Between the rod of a 32 mm air cylinder and the carriage that it moves by 200 mm, a joint must pass push and pull but no sideways force, since the carriage runs on its own rails. The rod ends in an M10 x 1.25 thread, 22 mm long, with a locknut 5 mm high; the carriage offers a steel fork 10 mm thick and 30 mm wide, whose open slot is 16 mm wide and ends in a half circle about the rod's axis. At 7 bar the cylinder pushes with 563 N and pulls with 484 N; at the end of the stroke the frame leaves 14 mm behind the axis and 17 mm above and below it, coolant mist gets in, and 300 joints are needed a year.

If the rod were screwed rigidly to the carriage, every error between cylinder and rails would bend it. So the joint is a spool that floats in the fork: a 15 mm neck between two 24 mm flanges.

The neck has 0.5 mm of play to the walls of the 16 mm slot. Along the rod the gap is 10.2 mm for a 10 mm fork, only 0.1 mm on each face, so little travel is lost when the force reverses.

The flange bears on at least 150 mm² of the fork: 563 / 150 = 3.8 MPa. In the neck, 98 mm² of steel remain round the thread, and the pull gives 484 / 98 = 5 MPa. A radius of 12 mm passes the frame by 2 mm.

It is turned from C45 and blackened. The thread runs right through, and about 16 mm of the rod engages beside the locknut. Two flats, 21 mm apart on the flange next to the nut, take a spanner while it is tightened.

The part in CadQuery (millimetres):

```python
"""Rod joint."""

import cadquery as cq

LUG_BLADE = 10
JOINT_D, JOINT_NECK, JOINT_FLANGE, JOINT_FLATS, JOINT_PLAY = 24, 15, 5, 21, 0.1  # floats in the lug's fork
JOINT_GAP = LUG_BLADE + 2 * JOINT_PLAY


def turned(*profile):
    """Revolves points of (diameter, z) about the z axis."""
    return (
        cq.Workplane("XZ")
        .polyline([(d / 2, z) for d, z in profile])
        .close()
        .revolve(360, (0, 0, 0), (0, 1, 0))
    )


low, high = -JOINT_FLANGE, JOINT_GAP + JOINT_FLANGE
joint = turned(
    (10, low),
    (JOINT_D - 1, low),
    (JOINT_D, low + 0.5),
    (JOINT_D, 0),
    (JOINT_NECK, 0),
    (JOINT_NECK, JOINT_GAP),
    (JOINT_D, JOINT_GAP),
    (JOINT_D, high - 0.5),
    (JOINT_D - 1, high),
    (10, high),
)
flats = (
    cq.Workplane("XY", origin=(0, 0, JOINT_GAP))
    .pushPoints([(0, side * (JOINT_FLATS + JOINT_D) / 2) for side in (-1, 1)])
    .rect(JOINT_D, JOINT_D)
    .extrude(JOINT_FLANGE)
)

result = joint.cut(flats)
```
